In each breaker pole, two foil links bring the current down from the moving contact, and a copper rod takes it out to the rear. This part joins them, clamped between two insulating housings.

Datum: the lower housing's top face, on the pole's axis.

- Lower housing: 130 mm across, bore 62 mm. Upper housing: collar bore 131 mm, inner bore 96 mm.
- Four M6 screws pass through on a 112 mm circle, at 45° to the rod.
- Links: U-shaped, 29 mm high, under a clamp at 39 mm. They reach 34 mm sideways, 32 mm front and rear. M6 end screws: 22 mm to each side, 24 mm in front; head and washer are 14 mm across and 4.8 mm high.
- A 16 mm stud moves along the axis. It stands on an insulating rod, 30 mm across, whose top is 12 mm below the datum with the breaker open. Both rise 9 mm to close, or 12 mm when the contacts are worn by 3 mm.
- Rod: axis at 12 mm, M16 x 1.5, 19 mm long; its 23.6 mm collar seats 63 mm behind the axis.
- Jumper: 300 N down, 255 mm behind the axis.
- Silicone is poured through into the upper housing.
- 630 A; 20 kA for 4 s.
- 4,500 a year.

The rod's joint sets the thickness. The jumper bends it with 300 N x 192 mm = 58 N m, so its 23.6 mm collar needs a full seat. The disc is 24 mm thick, with a flat milled on its rim and a thread 21 mm deep behind it.

The links need a lower floor: 39 - 29 = 10 mm. A pocket of 74 x 68 mm gives it and clears the links by 2 to 3 mm along its sides, and by 1 mm at its rounded corners. I have the disc forged; pocket, recesses, seats, holes and thread are machined.

ETP copper conducts well. Across the middle about 1,540 mm² remain, so 630 A is only 0.4 A/mm².

The link screws come from below, partly over the lower housing's edge, so their heads sink into recesses 5 mm deep. Two 6.6 mm holes, 44 mm to each side, open beside the pocket into the upper housing: one for the silicone's filling tube, one for the air. The 20 mm bore leaves 2 mm round the moving stud, and the 130 mm rim leaves 0.5 mm inside the collar.

A flat underside would leave no room for the insulating rod once the contacts are worn: 12 - 12 = 0 mm, so the rod could strike it and keep the contacts from pressing. A recess round the bore from below, 34 mm across and 2 mm deep, therefore leaves the worn pole 2 mm above the rod and 2 mm round it. The 28 mm² that it takes from the middle are already off the 1,540 mm².

The model, in OpenSCAD:

```openscad
// Ring seat.

$fn = 192;
eps = 0.01;

function polar(radius, degrees) = [radius * cos(degrees), radius * sin(degrees)];

OUTLET_Z = 448;
COLLAR_SCREWS = [for (k = [0:3]) polar(56, 45 + 90 * k)];
SEAT_D = 130;
SEAT_BORE = 20;
SEAT_Z = 436;
SEAT_TOP = 460;
SEAT_FLOOR = 446;
SEAT_FLAT = 63;
SEAT_POCKET = [74, 68, 6];  // length, width, corner radius
POUR_HOLES = [[-44, 0], [44, 0]];  // for the silicone's filling tube and its air
OUTLET_THREAD = 16;
OUTLET_CORE = 14.5;  // tap drill; M16 is fine
OUTLET_TAPPED = 21;
LINK_X = 22;
LINK_Y = -24;
LINK_ENDS = [for (side = [1, -1]) [side * LINK_X, LINK_Y]];
LINK_HOLE = 6.6;
LINK_RECESS = [14.5, 5];  // diameter, depth
ROD_RECESS = [34, 2];  // the same; room for the insulating rod when the contacts are worn

height = SEAT_TOP - SEAT_Z;

// Holes from the underside up to depth.
module drilled(d, depth, places) {
    for (place = places)
        translate([place[0], place[1], -eps])
            cylinder(d = d, h = depth + eps, $fn = 96);
}

// A blind hole along z, tapped or reamed to d; the core hole runs on and ends in the drill's point.
module blind_hole(d, depth, core, drilled_to) {
    rotate_extrude($fn = 96)
        polygon([
            [0, -eps],
            [d / 2, -eps],
            [d / 2, depth],
            [core / 2, depth],
            [core / 2, drilled_to],
            [0, drilled_to + core / 2 * tan(20)]
        ]);
}

module ring_seat_disc() {
    rotate_extrude()
        difference() {
            offset(r = 1.5, $fn = 48)
                offset(delta = -1.5)
                    square([SEAT_D / 2, height]);
            translate([-eps, -eps])
                square([SEAT_BORE / 2 + eps, height + 2 * eps]);
        }
}

difference() {
    ring_seat_disc();

    // Pocket
    translate([0, 0, SEAT_FLOOR - SEAT_Z])
        linear_extrude(height)
            offset(r = SEAT_POCKET[2], $fn = 96)
                square([SEAT_POCKET[0] - 2 * SEAT_POCKET[2],
                        SEAT_POCKET[1] - 2 * SEAT_POCKET[2]], center = true);

    // Flat at the outlet
    translate([-30, SEAT_FLAT, -eps])
        cube([60, 10, height + 2 * eps]);

    drilled(LINK_HOLE, height + eps, concat(COLLAR_SCREWS, LINK_ENDS, POUR_HOLES));
    drilled(LINK_RECESS[0], LINK_RECESS[1], LINK_ENDS);
    drilled(ROD_RECESS[0], ROD_RECESS[1], [[0, 0]]);

    // Outlet
    translate([0, SEAT_FLAT, OUTLET_Z - SEAT_Z])
        rotate([90, 0, 0])
            blind_hole(OUTLET_THREAD, OUTLET_TAPPED, OUTLET_CORE, OUTLET_TAPPED + 4);
}
```
